Seven pairs of spring-loaded fingers plug each of a breaker's six studs onto a cell's bar, and a cage must hold them together on the stud, 3,600 a year. From the cluster's centre, the 12 mm thick stud has ledges 88 wide that end 13 in front, and runs on between them as a tongue 81.2 wide to 0.5 in front; the fingers fill 67.8 in width and 24 above and below, a spool 81.6 long is held by 4 mm pins on an axis 14 behind, and two 6 mm pins, 26.3 above and below, are each forced outward by leaf springs with about 500 N (7 x 32 N plus 7 x 40 N). The cage must float 1.7 up and down so that the cluster can tilt to a bar 4 off centre, and it surrounds 1200 A at 60 Hz.

A steel cage round 1200 A of alternating current would heat up, so this one is aluminium: 5052 sheet, 2 mm thick, which bends without cracking. With six in every breaker, a press tool for the stirrup shape is worth having.

The two sides are 82 apart inside. That leaves 0.4 on each side of the tongue, which locates the cluster sideways, and 0.2 at each end of the spool.

Slots in the sides straddle the ledges. They are 15.4 high, the stud's 12 plus 1.7 above and below, and this sets how far the cluster can tilt. They are open at the front, so the cage pushes on from behind, and they end 3 mm behind the ledges.

The fingers pass through a window of 68.8 x 52 in the front web, which leaves a cross bar 13 high above and below. The sides carry the spring pins, each taking 250 N from either pin, and the metal behind the slots joins the upper and lower halves. The holes for these pins are reamed 0.02 small to grip.

CAD program (CadQuery, mm):

```python
"""Cluster cage. A stirrup whose slots straddle the stud's ledges; the fingers pass through the window of its web."""

import math
import cadquery as cq

BOTH = (-1, 1)
DOWEL_FIT = 0.02  # by so much the hole for a dowel is reamed small
STUD_T = 12
STUD_LEDGE = (44, 210)
LEDGE_R = 3
CLUSTER_Y = 223
FINGER_T = 6
FINGER_BACK = 24
FINGERS = [10.3 * i for i in range(-3, 4)]
COMB_T = 0.8
CAGE_HALF = 43
CAGE_T = 2
CAGE_FRONT = -34
CAGE_TOP = 39
SPOOL_Y = 14
CAGE_SIDE = 32
CAGE_TAIL = 21
CREASE_SLOPE = 20
CREASE_DEEP = 1.75
CREASE_R = 3.2
CLUSTER_PIN_D = 6
CAGE_FLOAT = 1.7  # up and down on the stud's ledges: the cluster tilts 2.3 degrees to a bar that is 4 off the middle
CLUSTER_PIN_Z = FINGER_BACK - CREASE_DEEP + (COMB_T + CREASE_R) / math.cos(math.radians(CREASE_SLOPE)) - CREASE_R + CLUSTER_PIN_D / 2
CROSS_PIN_D = 4


def stirrup_block(inset, radius):
    """A block from the web to the tail, set in from the outside of the sheet, with its two web corners rounded."""
    front = CAGE_FRONT + inset
    return (
        cq.Workplane("XY", origin=(0, front, 0))
        .box(2 * (CAGE_HALF - inset), CAGE_TAIL - front, 2 * CAGE_TOP, centered=(True, False, True))
        .edges("|Z and <Y")
        .fillet(radius)
    )


def cage_window():
    return (
        cq.Workplane("ZX")
        .rect(2 * FINGER_BACK + 4, 2 * FINGERS[-1] + FINGER_T + 1)
        .extrude(CAGE_FRONT)
        .edges("|Y")
        .fillet(1)
    )


slot = STUD_T / 2 + CAGE_FLOAT
slot_end = STUD_LEDGE[1] + LEDGE_R - CLUSTER_Y
side = [(CAGE_FRONT, CAGE_TOP, 0), (CAGE_FRONT + 8, CAGE_TOP, 3), (CAGE_FRONT + 17, CAGE_SIDE, 10), (9, CAGE_SIDE, 5), (CAGE_TAIL, 8, 5)]

# The side view, rounded corner by corner
profile = (
    cq.Workplane("YZ")
    .polyline([(y, z) for y, z, r in side] + [(y, -z) for y, z, r in side[::-1]])
    .close()
    .extrude(CAGE_HALF, both=True)
)
for y, z, r in side:
    if r:
        for s in BOTH:
            profile = profile.edges(cq.selectors.NearestToPointSelector((0, y, s * z))).fillet(r)

ledge_slot = (
    cq.Workplane("XY", origin=(0, 2 * CAGE_FRONT, 0))
    .box(2 * CAGE_HALF, slot_end - 2 * CAGE_FRONT, 2 * slot, centered=(True, False, True))
    .edges("|X")
    .fillet(2)
)
cross_pin = cq.Workplane("YZ").center(SPOOL_Y, 0).circle(CROSS_PIN_D / 2).extrude(CAGE_HALF, both=True)
cluster_pins = (
    cq.Workplane("YZ")
    .pushPoints([(0, s * CLUSTER_PIN_Z) for s in BOTH])
    .circle((CLUSTER_PIN_D - DOWEL_FIT) / 2)
    .extrude(CAGE_HALF, both=True)
)

result = (
    stirrup_block(0, 2 * CAGE_T)
    .cut(stirrup_block(CAGE_T, CAGE_T))
    .intersect(profile)
    .cut(cage_window())
    .cut(ledge_slot)
    .cut(cross_pin)
    .cut(cluster_pins)
)
```
